- Closes the accessory socket on a quadcopter's back while no accessory is fitted. The owner takes it off with a small screwdriver.
- Datum: centre of the socket's flat top; X forward, Y left.
- A collar 19.9 mm square stands 2.8 mm high round the contacts.
- Two pegs, 1.5 mm across and 3.5 mm high, stand at (3.3, 13.1) and (-3.3, -13.1).
- Two holes for 1.7 mm thread-forming screws lie at (-3.3, 13.1) and (3.3, -13.1).
- The pads round pegs and holes reach 16.3 mm to each side and are about 13.5 mm long beside the collar.
- The carrying case leaves 19 mm above the socket.
- Only handling loads; sun, dust and dry weather. 60,000 a year.

This is a visible cap with almost no load, so I choose ABS, moulded open and shut without slides. It must be a UV-stabilised grade, as plain ABS fades and grows brittle in the sun.

The cap is 22.5 mm square with 1.2 mm side walls, which leaves 20.1 mm inside for the 19.9 mm collar. It is 6 mm high and 4.6 mm deep inside, so it clears the collar's top by 1.8 mm.

An ear on each side covers its pad and carries one 1.9 mm screw hole and one 1.7 mm peg hole. Collar and pegs locate the cap, with 0.1 mm of play a side, and the screws hold it down. The ears are 4.2 mm high, taller than the pegs. Solid, they would be much thicker than the walls and would sink, so a slot 9.2 mm long, 2.4 mm wide and 3 mm deep in the middle of each leaves 1.2 mm on top and less than 2 mm at the sides. It runs round both peg and screw: a pocket round the peg alone would leave the ear solid round the screw, about 3 mm thick, and it would sink there. The screw's head is wider than the slot, so the slot's sides still carry it. The ears' flanks slope 12°, and two of the cap's upper edges are rounded to 1.6 mm.

CAD program (CadQuery, mm):

```python
"""Socket cover. A raised cap with two ears. Each is set on a peg of the socket and screwed down."""

import math
import cadquery as cq

INSIDE_R = 0.7
CLEAR = {1.4: 1.6, 1.6: 1.8, 1.7: 1.9, 2: 2.2}
CAP = 22.5
CAP_H = 6
CAP_WALL = 1.2
EAR_L, EAR_Y, EAR_PITCH, EAR_HOLE_Y, PEG_D = 11.5, 15.3, 6.6, 13.1, 1.5
EAR_H, EAR_SLOPE, EAR_RIM = 4.2, 12, 0.25  # the cover's ears: height, slope of the flanks, the rim of the pad under them
EAR_TIP = 10
CAP_FLANGE = (1.4, 1.2)
SIDES = (1, -1)

EAR_SCREWS = [(-s * EAR_PITCH / 2, s * EAR_HOLE_Y) for s in SIDES]
EAR_PEGS = [(x, -y) for x, y in EAR_SCREWS]


def ears():
    """The foot of the cover's ears, a rim inside the pads that they stand on."""
    more = EAR_RIM + EAR_H * math.tan(math.radians(EAR_SLOPE))
    lean = math.atan2((EAR_L - EAR_TIP) / 2, EAR_Y + more - CAP / 2)
    root = EAR_L / 2 + more - EAR_RIM
    root_y = CAP / 2 - EAR_RIM * math.tan(lean / 2)
    tip = EAR_TIP / 2 + more - EAR_RIM * math.tan(math.pi / 4 - lean / 2)
    y = EAR_Y + more - EAR_RIM
    points = [
        (root, root_y), (tip, y), (-tip, y), (-root, root_y),
        (-root, -root_y), (-tip, -y), (tip, -y), (root, -root_y),
        (root, root_y),
    ]
    return cq.Sketch().polygon(points).vertices(">Y or <Y").fillet(3 - EAR_RIM)


def ear_pockets():
    """A slot under each ear of the cover, round its peg and its screw."""
    return (
        cq.Sketch()
        .push([(0, s * EAR_HOLE_Y) for s in SIDES])
        .rect(EAR_PITCH + 2.6, 2.4)
        .reset()
        .vertices()
        .fillet(1.1)
    )


inner = CAP - 2 * CAP_WALL

cover = (
    cq.Workplane("XY")
    .rect(CAP, CAP)
    .extrude(CAP_H, taper=1)
    .edges(">Z and |X")
    .fillet(1.6)
)
flange = (
    cq.Workplane("XY")
    .rect(CAP - 0.2, CAP + 2 * CAP_FLANGE[0])
    .extrude(CAP_FLANGE[1], taper=3)
)
cover = cover.union(flange)
cover = cover.union(cq.Workplane("XY").placeSketch(ears()).extrude(EAR_H, taper=EAR_SLOPE))

# A pocket whose floor meets the walls in a round
bowl = (
    cq.Workplane("XY")
    .placeSketch(cq.Sketch().rect(inner, inner).vertices().fillet(1))
    .extrude(CAP_H - CAP_WALL - 0.2, taper=0.6)
    .faces(">Z")
    .edges()
    .fillet(INSIDE_R)
)
cover = cover.cut(bowl)
cover = cover.cut(cq.Workplane("XY").placeSketch(ear_pockets()).extrude(EAR_H - CAP_WALL, taper=1))

cover = cover.cut(cq.Workplane("XY").pushPoints(EAR_PEGS).circle((PEG_D + 0.2) / 2).extrude(EAR_H))
cover = cover.cut(cq.Workplane("XY").pushPoints(EAR_SCREWS).circle(CLEAR[1.7] / 2).extrude(EAR_H))

groove = (
    cq.Workplane("XY", origin=(0, 0, CAP_H - 0.25))
    .center(CAP / 2 - 1.6, 0)
    .rect(0.5, CAP)
    .extrude(0.25)
)
cover = cover.cut(groove)

result = cover
```
